One side of the robot's camera yoke has to hold the tilt motor and keep it dry. The camera hangs between this side and a plain arm opposite.

Datum: the tilt axis, and the face toward the camera.
- Motor: 46 x 32 mm and 26 mm deep with its bosses. It reaches 14.5 mm above the axis and, with its round tail, 67.5 mm below. It has four M3 threads at ±9 mm, 8 above and 25 below, and a 10 mm boss round the shaft.
- Yoke base: two M4 threads at ±10 mm, 111 mm below the axis, against the camera-side face. Its underside is 117 mm below the axis.
- Wires enter from the camera side, 87 mm below the axis.

A flat cover will close the outer side. The motor turns with 2 N m at peak. Rain and dust; 100 a year.

The motor needs a dry room that opens outward for fitting and soldering. I mill a deep tray from a 6061-T6 block: 52 mm wide, 146 mm high with a round top, and 29 mm deep.

The pocket leaves a 3 mm wall toward the camera. That gives 26 mm of depth, exactly what the motor takes, so the cover also backs it. At 35 mm wide the pocket leaves 1.5 mm on each side of the motor, and it runs down past the yoke base's screws, whose heads lie inside in the dry.

The side walls are 8.5 mm thick. They needn't be for strength, but they take six M3 threads for the cover, 9 mm deep, outside the pocket.

The thin wall has an 11 mm hole for the motor's boss, another for the wires, and four countersunk holes for the motor. Sunk heads leave the camera side flat round the axis, so nothing catches the camera as it swings.

Bare metal alone wouldn't keep the room dry. The motor's two thin leads would leave the 11 mm wire hole almost open, the motor's boss has 0.5 mm of air round it, and rain would creep under the cover. So the wire hole takes a rubber grommet for an 11 mm hole in a 3 mm wall, and its 8 mm bore is filled with polyurethane sealant round the leads once they are soldered. The grommet's rim stands 2 mm proud toward the camera, but 79 mm or more below the axis, and the camera's cradle reaches only 72 mm from it.

The cover's rim, the motor's face round its boss and screws, and the heads of the yoke base's screws are bedded in the same sealant. It isn't silicone, whose vapour would foul the motor's brushes in a closed room. The screws press the sealant out to a film, so the motor still fits the depth. Waterproof grease fills the hole round the shaft.

CAD program (OpenSCAD, mm):

```openscad
// Tilt housing. z is the height above the floor, with the tilt axis at x = 0, z = TILT_Z; the face toward the camera lies at y = -YOKE_IN, the open outer side at y = -YOKE_OUT.

$fn = 96;

YOKE_Z = 440;
YOKE_T = 12;
TILT_Z = 557;
YOKE_R = 26;
YOKE_IN = 28.5;
YOKE_OUT = 57.5;
YOKE_SCREWS = [for (x = [-21.5, 21.5], z = [466, 520, 560]) [x, z]];
TILT_SCREWS = [for (x = [-9, 9], z = [-25, 8]) [x, TILT_Z + z]];
CLEAR_3 = 3.4;
CLEAR_4 = 4.5;
WALL = 3;
SCREW_DEPTH = 9;
eps = 0.01;

function both(v) = [-v, v];

function yoke_feet() = [for (x = both(10)) [x, YOKE_Z + YOKE_T / 2]];

// A sketch plane with x and z as drawn from the left; it extrudes toward -y.
module side(y) {
    translate([0, y, 0]) rotate([90, 0, 0]) children();
}

module rods(points, d, length) {
    for (p = points)
        translate(p) cylinder(d = d, h = length);
}

// Holes through the wall toward the camera.
module holes(points, d) {
    side(-YOKE_IN + eps) rods(points, d, WALL + 2 * eps);
}

// Holes for ISO 10642 countersunk screws.
module sunk(points, m, d) {
    mouth = 2.24 * m;
    holes(points, d);
    side(-YOKE_IN + eps)
        for (p = points)
            translate(p)
                cylinder(r1 = mouth / 2 + eps, r2 = d / 2, h = (mouth - d) / 2 + eps);
}

module panel(xs, ys, r) {
    translate([xs[0] + r, ys[0] + r])
        offset(r = r)
            square([xs[1] - xs[0] - 2 * r, ys[1] - ys[0] - 2 * r]);
}

module yoke_arm(y, thickness) {
    side(y)
        linear_extrude(thickness)
            hull() {
                panel(both(YOKE_R), [YOKE_Z - 3, TILT_Z], 3);
                translate([0, TILT_Z]) circle(r = YOKE_R);
            }
}

difference() {
    yoke_arm(-YOKE_IN, YOKE_OUT - YOKE_IN);
    side(-YOKE_IN - WALL)
        linear_extrude(30)
            panel(both(17.5), [YOKE_Z, TILT_Z + 17], 5.5);
    holes(yoke_feet(), CLEAR_4);
    sunk(TILT_SCREWS, 3, CLEAR_3);
    holes([[0, TILT_Z], [0, 470]], 11);  // for the motor's boss, and for the wires' grommet
    side(-YOKE_OUT + SCREW_DEPTH) rods(YOKE_SCREWS, 3, SCREW_DEPTH + eps);
}
```
